This part carries the feet of a rider in a small electric vehicle, under a 3 mm plastic floor that lies directly on it.

Below are two steel cross tubes, 30 mm wide with 2 mm walls, centred 120 mm apart. They run between side rails whose outer faces are 498 mm apart, all level on top. Datum is the middle of the front tube. The floor stays flat to 144 mm behind it, then curves upward. The plastic floor is held by four M4 countersunk screws from above, at 120 mm to each side, 35 and 90 mm behind the datum. They need threads that can't be reached from below later.

Load: 1,000 N on a shoe 100 mm wide, anywhere on the flat. Porters lift the vehicle, so weight counts. 20 a year.

Between the tubes the clear gap is 90 mm. A foot in its middle gives 1,000 × 90 / 4 = 22.5 N m. Over a strip 100 mm wide and 3.04 mm thick that is 146 MPa, below the roughly 190 MPa at which 5052-H32 yields. In aluminium the plate weighs about 0.8 kg; the same plate in steel would weigh 2.3 kg.

Aluminium can't be welded to the steel frame, so eight blind rivets hold it, four into each tube at ±45 and ±130 mm. Their holes are countersunk 7.6 mm wide, because the floor lies flat on top.

The outline is laser cut, 490 × 195 mm, with 8 mm corners. It stays 4 mm inside the rails' outer faces and rests on them along both sides. Four 5.4 mm holes take M4 clinch nuts, which stay captive for the floor's screws.

CAD program (CadQuery, mm):

```python
"""Floor plate. Its underside is z = 0; y runs to the rear, and the middle of the front tube, the datum, lies at y = -400."""

import cadquery as cq

SIDES = (1, -1)
CLINCH = {4: (5.4, 7.9, 2), 6: (8.7, 11, 4)}  # clinch nuts: shank, body, height
RIVET_HOLE = 4.1
RIVET_HEAD = 7.6
SHEET = 3.04
TUBE = 30
RAIL_X = 234
RAIL_OUT = RAIL_X + TUBE / 2
RAIL_FRONT = -415
NOSE_BAR_Y = RAIL_FRONT + TUBE / 2
CASTER_BAR_Y = -280
FLOOR_REAR, RIVET_X = -220, (-130, -45, 45, 130)
FLOOR_RIVETS = [(x, y) for y in (NOSE_BAR_Y, CASTER_BAR_Y) for x in RIVET_X]
FLOOR_SCREWS = [(s * 120, y) for s in SIDES for y in (-365, -310)]

plate = (
    cq.Workplane("XY", origin=(0, RAIL_FRONT, 0))
    .box(2 * RAIL_OUT - 8, FLOOR_REAR - RAIL_FRONT, SHEET, centered=(True, False, False))
    .edges("|Z")
    .fillet(8)
    .faces(">Z")
    .workplane(origin=(0, 0, SHEET))
    .pushPoints(FLOOR_SCREWS)
    .hole(CLINCH[4][0])
    .pushPoints(FLOOR_RIVETS)
    .cskHole(RIVET_HOLE, RIVET_HEAD, 90)
)

result = plate
```
